- Connects one end of a robot's upper arm tube to a joint housing, so that the joint can be taken off again.
- Datum: the housing's port face. Plus runs into the tube.
- Housing: a socket 103 across and 11.5 deep, port 114 outside but cut down to 111 for the 11.3 mm next to its face, with ten evenly spaced radial M4 countersunk screws at −5.5.
- Tube: 86 outside, starting at +8, with its bore turned to 81 for 33 mm. The joint to it is permanent.
- A 4 mm dowel, 8 long, passes radially through the tube's wall at +33, midway between two of the housing's screws, and sets the twist before the joint hardens.
- A wire harness with plugs runs through the middle.
- Bending or twisting up to 150 N m.
- 24 a year.

One side must come apart and the other never does, so this is a ring with a screwed spigot and a bonded plug. I turn it from 6061 hollow bar, which saves boring out the 72 mm core, though about two thirds of the bar still goes to chips.

The spigot is 102.92 across and 11 long. Opened to 87 inside, it keeps an 8 mm wall for the ten M4 threads. A flange of 114 matches the port's full size and stands 1.5 mm proud of its neck, then tapers to 90 at +8, where the tube starts.

The plug is 80.94 across, so the adhesive has 0.03 mm a side, and 32 mm long. That gives 8,100 mm² of bond. A torque of 150 N m loads it with 3.7 kN, or 0.46 MPa. Its 4.5 mm wall sees about 8 MPa in bending.

The dowel's hole is reamed to 4.02, a slip fit, since the pin is held tight by the tube. The 72 mm bore leaves ample room for the harness.

The part in CadQuery (millimetres):

```python
"""Upper tube end."""

import cadquery as cq

LEAD_IN = 0.4  # chamfer on turned edges
PLAY = 0.04  # comes off a spigot
BOND = 0.06  # room for adhesive, on the diameter
PRESS = 0.02  # interference of a press fit

CAST_STOCK = 1.5
CLOCK_PIN = (4, 8)  # a dowel across each bonded lap sets the twist of the arm's tubes

# housing
port_d = 114
# coupling: a spigot in a socket, with radial screws
socket, spigot_bore, spigot = 103, 87, 11
play = 2 * PLAY  # in a milled bore
m, radial_count, radial_z = 4, 10, 5.5

UPPER_TUBE, UPPER_BORE, UPPER_COLLAR, UPPER_LAP = 86, 80, 8, 32
UPPER_PIN = 25
LAP_CUT = 1  # the bonded laps are turned this far into the drawn tubes, on the diameter

# radii of the half section
spigot_r = (socket - play) / 2
spigot_bore_r = spigot_bore / 2
port_r = port_d / 2
plug_r = (UPPER_BORE + LAP_CUT - BOND) / 2
inside_r = min(spigot_bore, UPPER_BORE - 8) / 2
top = UPPER_COLLAR + UPPER_LAP

# every square outer corner is chamfered
section = [
    (spigot_bore_r, -spigot + LEAD_IN),
    (spigot_bore_r + LEAD_IN, -spigot),
    (spigot_r - LEAD_IN, -spigot),
    (spigot_r, -spigot + LEAD_IN),
    (spigot_r, 0),
    (port_r - LEAD_IN, 0),
    (port_r, LEAD_IN),
    (port_r, UPPER_COLLAR / 2),
    (UPPER_TUBE / 2 + 2, UPPER_COLLAR),
    (plug_r, UPPER_COLLAR),
    (plug_r, top - LEAD_IN),
    (plug_r - LEAD_IN, top),
    (inside_r + LEAD_IN, top),
    (inside_r, top - LEAD_IN),
    (inside_r, -2 + LEAD_IN),
    (inside_r + LEAD_IN, -2),
    (spigot_bore_r, -2),
]
result = cq.Workplane("XZ").polyline(section).close().revolve(360, (0, 0, 0), (0, 1, 0))

# radial screw holes in the spigot
screw_hole = cq.Workplane("YZ", origin=(0, 0, -radial_z)).circle(m / 2).extrude(socket / 2 + 1)
for k in range(radial_count):
    result = result.cut(screw_hole.rotate((0, 0, 0), (0, 0, 1), 360 * (k + 0.5) / radial_count))

# For the dowel of the lap: a slip fit in the inner piece
clock_hole = (
    cq.Workplane("YZ", origin=(0, 0, UPPER_COLLAR + UPPER_PIN))
    .circle((CLOCK_PIN[0] + PRESS) / 2)
    .extrude(-(plug_r + 1))
)
result = result.cut(clock_hole)
```
